Below the deck of a parts magazine hang two screw-driven stack lifts, each with a base plate suspended at two points, so we need 240 hangers a year. The deck's underside is 568 mm above the base plate's top; M8 screws come down through the 5 mm deck and up through the 15 mm base, 70 mm either side of the lift screw. At peak the lift pushes the base down with 2.1 kN, shared by both hangers, and the base must not sway noticeably while the screw turns.

Tension is small: 1,050 N over the 264 mm² left around an M8 thread is 4 MPa. Sway decides the diameter. With firmly clamped ends, two 20 mm rods resist movement along the line between them with about 216 N/mm. Across that line nothing but the rods keeps the base from tilting, which leaves a quarter, about 54 N/mm; two of 12 mm would give only 7 N/mm there.

So each hanger is a 20 mm bright bar, 568 mm long. The ends are faced square, because both rods must be equally long for the base to hang level, and each end has a blind M8 thread 18 mm deep. An M8 × 20 through the deck and an M8 × 30 through the base both engage 15 mm, with 3 mm to spare.

Facing, drilling and tapping are the only work, which is why I choose free-cutting steel. Zinc plating protects it.

CAD program (FreeCAD, mm):

```python
"""Hanger."""

import math
import FreeCAD as App
import Part
from FreeCAD import Vector

PITCH = {8: 1.25}
DECK_Z = 743
DECK_T = 5
FRAME_TOP = DECK_Z - DECK_T
PILLAR_THREAD = 18
LIFT_BASE_TOP = 170
HANGER_D = 20
UP = Vector(0, 0, 1)
DOWN = Vector(0, 0, -1)


def drill(shape, d, depth, origin, way):
    return shape.cut(Part.makeCylinder(d / 2, depth, origin, -way))


def point(shape, d, depth, origin, way):
    """A blind hole with the drill's point."""
    shape = drill(shape, d, depth, origin, way)
    tip = Part.makeCone(d / 2, 0, d / 2 / math.tan(math.radians(59)), origin - way * depth, -way)
    return shape.cut(tip)


def tap(shape, m, depth, origin, way):
    shape = drill(shape, m, depth, origin, way)
    return point(shape, round(m - PITCH[m], 1), depth + 3 * PITCH[m], origin, way)


d = HANGER_D
length = FRAME_TOP - LIFT_BASE_TOP
m = 8
depth = PILLAR_THREAD

bar = Part.makeCylinder(d / 2, length)
bar = tap(bar, m, depth, Vector(0, 0, 0), DOWN)
bar = tap(bar, m, depth, Vector(0, 0, length), UP)

result = bar.removeSplitter()
Part.show(result)
```
